The case holds a laser and a camera that measure gaps between car panels. It hangs under a bracket on a robot's wrist. Datum: wrist axis on the bracket's underside, x outward, y across, z up.

- Bracket: four M4 screws at x 50 and 100, y ±12, entering 8 mm; two 4 mm pins at (40, 0) and (114, 0), standing out 6 mm.
- Laser: 12 mm barrel, 26.5 mm deep with its window ring, M16 × 0.75.
- Camera: 16 mm barrel, 22.5 mm deep, ring M20 × 0.75.
- Both have a 2.3 mm collar behind a 2.5 mm ring, and a flat that sets their roll.
- Their axes cross at 25 to 35°, at least 40 mm below the case.
- Board of 34 × 42 mm on two M3 screws 34 mm apart; M12 × 1 cable socket.
- Room: x from 24 to 140, y ±30, 130 mm down.
- IP54; at most 0.7 kg; a 200 N shove must not shift the optics.
- 1,000 a year.

Both optics must keep their angle to each other, so their seats are cut in one block of 6061-T6 rather than in a folded box.

The laser looks straight down at x = 110. The camera looks in at 30° from a 45° face, and the axes cross 48 mm below the case. Its seat is 15° off square to that face and therefore sunk 3 mm; it is cut on an angle plate. In each seat a shoulder stops the collar, and an M3 set screw bears on the flat.

One pocket, 44 mm deep with 6.5 mm corners, is milled from the side, so a flat lid can close it. The end walls are 9 mm thick to hold the seal's groove and the lid's M3 threads side by side. The 12 mm roof keeps the M4 holes blind, so they cannot leak. The set screws' holes and the window rings' threads do run through the wall, so both are sealed with medium thread locker. The 8 mm back carries the full thread of the cable socket and the board's blind holes.

The board's centre lies 35 mm below the case's top. At 34 mm its square upper corner would run 0.02 mm into the pocket's rounded corner at the end wall; at 35 mm it clears that corner by 0.8 mm, and the board's lower corner clears the pocket's slanted wall by 0.7 mm.

The pin at x = 40 has a round hole and places the case. The pin at x = 114 stands in a slot, 4.02 mm wide and 5 mm long along x, and only clocks it. With two round holes the case would jam if its hole distance and the bracket's differed by more than about 0.01 mm.

The case weighs about 0.6 kg.

The part in FreeCAD (millimetres):

```python
"""Sensor case. x and y are the brief's; z = 0 lies 102.2 above the bracket's underside, so the case's top is at z = -102.2."""

import math
import FreeCAD as App
import Part
from FreeCAD import Vector

TOOL_FACE = 92.2
DOWEL_PLAY = 0.02
GROOVE_W = 2
GROOVE_DEPTH = 1.15
PIN_SEAT = 6
PITCH = {3: 0.5, 4: 0.7, 5: 0.8, 6: 1.0, 8: 1.25}
CLEARANCE = {3: 3.4, 4: 4.5, 5: 5.5, 6: 6.6, 8: 9.0}


def tan(degrees):
    return math.tan(math.radians(degrees))


BRACKET_T = 12
BRACKET_RECESS = 2
BRACKET_TOP = -TOOL_FACE + BRACKET_RECESS
CASE_TOP = BRACKET_TOP - BRACKET_T
CASE_FROM, CASE_TO, CASE_HALF, CASE_DEEP, CASE_SHALLOW, CASE_TOE = 26, 126, 27, 114, 48, 6
CASE_SLANT = CASE_FROM + CASE_TOE + CASE_DEEP - CASE_SHALLOW  # where the 45 degree face ends
CASE_WALL, CASE_ROOF, OPTIC_WALL, CASE_FLOOR, LID_T, LID_THREAD, POCKET_R = 9, 12, 12, 8, 2, 5.5, 6.5
LASER_X = 110
LASER_D = 12
CAMERA_UP = 32
CAMERA_D = 16
CAMERA_ANGLE, CAMERA_SINK = 30, 3  # its view meets the laser's fan 48 below the case
CELL_WALL = 2
CELL_L = 2.5
CELL_PITCH = 0.75
OPTIC_COLLAR = 2.3
OPTIC_SCREW_AT = 7
OPTIC_SCREW_L = 8
CELL_THREAD = CELL_L + 1.5 * CELL_PITCH
CASE_PINS, CASE_PIN_D = [(40, 0), (114, 0)], 4
CASE_SLOT_L = 5  # the first pin stands in a hole and places the case, the second in a slot and only clocks it
CASE_BOLTS, CASE_THREAD = [(x, y) for x in (50, 100) for y in (-12, 12)], 9.2
LID_SCREWS = [(29.5, -5), (76, -5), (122.5, -5), (122.5, -43), (92, -45), (46, -91.5), (31, -106), (29.5, -52)]  # below the case's top
SENSOR_SOCKET = (84, -31)
SENSOR_BOARD_AT = (55, -35)  # the board's square corners clear the pocket's rounded corner by 0.8 and its slanted wall by 0.7
SENSOR_BOARD_HOLE = 17
SENSOR_BOARD_THREAD = 5


def pos(x, y, z=0):
    return App.Placement(Vector(x, y, z), App.Rotation())


def rot(axis, degrees):
    return App.Placement(Vector(), App.Rotation(axis, degrees))


def placed(shape, place):
    return shape.transformed(place.toMatrix())


def rounded(corners):
    """A face in the XY plane from corners (x, y, radius)."""
    edges, ends = [], []
    for k, (x, y, r) in enumerate(corners):
        here = Vector(x, y, 0)
        if not r:
            ends.append((here, here))
            continue
        before, after = corners[k - 1], corners[(k + 1) % len(corners)]
        back = (Vector(before[0], before[1], 0) - here).normalize()
        on = (Vector(after[0], after[1], 0) - here).normalize()
        half = back.getAngle(on) / 2
        a = here + back * (r / math.tan(half))
        b = here + on * (r / math.tan(half))
        middle = here + (back + on).normalize() * (r / math.sin(half) - r)
        edges.append(Part.Arc(a, middle, b).toShape())
        ends.append((a, b))
    for start, end in zip(ends, ends[1:] + ends[:1]):
        edges.append(Part.LineSegment(start[1], end[0]).toShape())
    return Part.Face(Part.Wire(Part.sortEdges(edges)[0]))


def turned(points):
    """A solid turned about Z from corners (r, z)."""
    corners = [Vector(r, 0, z) for r, z in points]
    face = Part.Face(Part.makePolygon(corners + corners[:1]))
    return face.revolve(Vector(0, 0, 0), Vector(0, 0, 1), 360)


def drilled_depth(d, thread):
    return thread + 2 * PITCH[d]


def tapped(d, thread):
    """A blind thread that runs down from z = 0, with its tap drill and point."""
    core, deep = (d - PITCH[d]) / 2, drilled_depth(d, thread)
    return turned([(0, 0.3), (0, -deep - core * tan(20)), (core, -deep), (core, -thread), (d / 2, -thread), (d / 2, 0.3)])


def pin_hole(d, deep):
    """A blind reamed hole that runs down from z = 0, with what its drill leaves."""
    core = d / 2 - 0.1
    return turned([(0, 0.3), (0, -deep - 0.5 - core * tan(20)), (core, -deep - 0.5), (core, -deep), (d / 2, -deep), (d / 2, 0.3)])


def side_plane(y):
    """The case's side view: x along the bracket, then z below the case's top; its normal is -Y."""
    return App.Placement(Vector(0, y, CASE_TOP), App.Rotation(Vector(1, 0, 0), 90))


def case_face(y=0.0):
    side = rounded([(CASE_FROM, 0, 0), (CASE_FROM, -CASE_DEEP, 2), (CASE_FROM + CASE_TOE, -CASE_DEEP, 2),
                    (CASE_SLANT, -CASE_SHALLOW, 10.5), (CASE_TO, -CASE_SHALLOW, 2), (CASE_TO, 0, 0)])
    return placed(side, side_plane(y))


def case_pocket_face(y=0.0, out=0.0):
    """The pocket's outline, grown by out."""
    left, right, ledge = CASE_FROM + CASE_WALL - out, CASE_TO - CASE_WALL + out, -CASE_SHALLOW + OPTIC_WALL - out
    knee = CASE_SLANT - (OPTIC_WALL - out) * tan(22.5)
    roof, r = -CASE_ROOF + out, POCKET_R + out
    pocket = rounded([(left, roof, r), (left, ledge - (knee - left), r), (knee, ledge, POCKET_R - out), (right, ledge, r), (right, roof, r)])
    return placed(pocket, side_plane(y))


LID_Y = LID_T - CASE_HALF
CASE_BACK = CASE_HALF - CASE_FLOOR
Y_AXIS = Vector(0, 1, 0)
LASER = pos(LASER_X, 0, CASE_TOP - CASE_SHALLOW) * rot(Y_AXIS, 180)  # each optic's Z points out of its window
CAMERA = pos(CASE_FROM + CASE_TOE + CAMERA_UP, 0, CASE_TOP - CASE_DEEP + CAMERA_UP) * rot(Y_AXIS, 180 - CAMERA_ANGLE) * pos(0, 0, -CAMERA_SINK)
OPTICS = ((LASER, LASER_D), (CAMERA, CAMERA_D))
SENSOR_BOARD_PLACE = side_plane(CASE_BACK) * pos(*SENSOR_BOARD_AT)


def optic_screw(place, out):
    """A place on the axis of the set screw that bears on an optic's flat, so far out from the optic's axis."""
    return place * pos(0, out, -OPTIC_SCREW_AT) * rot(Vector(1, 0, 0), -90)


def optic_seat(d):
    """The threaded mouth for a window cell, the shoulder for the optic's collar, and the bore for its barrel."""
    mouth, shoulder, threaded, out = d / 2 + CELL_WALL, -CELL_L - OPTIC_COLLAR, -CELL_THREAD, 2 * CAMERA_SINK
    return turned([(0, out), (0, -OPTIC_WALL - POCKET_R), (d / 2, -OPTIC_WALL - POCKET_R), (d / 2, shoulder), (mouth - CELL_PITCH / 2, shoulder),
                   (mouth - CELL_PITCH / 2, threaded), (mouth, threaded), (mouth, out)])


def lid_screws(y):
    return [side_plane(y) * pos(*at) for at in LID_SCREWS]


def sensor_board_holes():
    return [SENSOR_BOARD_PLACE * pos(0, way * SENSOR_BOARD_HOLE) for way in (-1, 1)]


def case_slot_face():
    """It points at the other pin's hole, so that the pins' distance may stray."""
    x, y = CASE_PINS[1]
    r = (CASE_PIN_D + DOWEL_PLAY) / 2
    half = CASE_SLOT_L / 2 - r
    a, b = Vector(x - half, y - r, CASE_TOP), Vector(x + half, y - r, CASE_TOP)
    c, d = Vector(x + half, y + r, CASE_TOP), Vector(x - half, y + r, CASE_TOP)
    return Part.Face(Part.Wire([
        Part.LineSegment(a, b).toShape(),
        Part.Arc(b, Vector(x + half + r, y, CASE_TOP), c).toShape(),
        Part.LineSegment(c, d).toShape(),
        Part.Arc(d, Vector(x - half - r, y, CASE_TOP), a).toShape(),
    ]))


piece = case_face(LID_Y).extrude(Vector(0, CASE_HALF - LID_Y, 0))
piece = piece.cut(case_pocket_face(LID_Y).extrude(Vector(0, CASE_BACK - LID_Y, 0)))

# the groove of the lid's seal, between the pocket and the screws
groove = case_pocket_face(LID_Y, 1 + GROOVE_W).extrude(Vector(0, GROOVE_DEPTH, 0))
groove = groove.cut(case_pocket_face(LID_Y, 1).extrude(Vector(0, GROOVE_DEPTH, 0)))

cuts = [groove]
cuts += [placed(tapped(3, LID_THREAD), place) for place in lid_screws(LID_Y)]
cuts += [placed(tapped(4, CASE_THREAD), pos(x, y, CASE_TOP)) for x, y in CASE_BOLTS]
cuts.append(placed(pin_hole(CASE_PIN_D + DOWEL_PLAY, PIN_SEAT + 0.5), pos(*CASE_PINS[0], CASE_TOP)))
cuts.append(case_slot_face().extrude(Vector(0, 0, -PIN_SEAT - 0.5)))
for place, d in OPTICS:
    cuts.append(placed(optic_seat(d), place))
    screw = optic_screw(place, d / 2 + OPTIC_SCREW_L)
    cuts.append(placed(Part.makeCylinder(1.5, OPTIC_SCREW_L + 1, Vector(0, 0, -OPTIC_SCREW_L - 1)), screw))
    cuts.append(placed(Part.makeCylinder(CLEARANCE[3] / 2, CASE_HALF), screw))
cuts.append(Part.makeCylinder(6, CASE_FLOOR, Vector(SENSOR_SOCKET[0], CASE_BACK, CASE_TOP + SENSOR_SOCKET[1]), Y_AXIS))  # M12 x 1
cuts += [placed(tapped(3, SENSOR_BOARD_THREAD), place) for place in sensor_board_holes()]

for tool in cuts:
    piece = piece.cut(tool)

result = piece.removeSplitter()
Part.show(result)
```
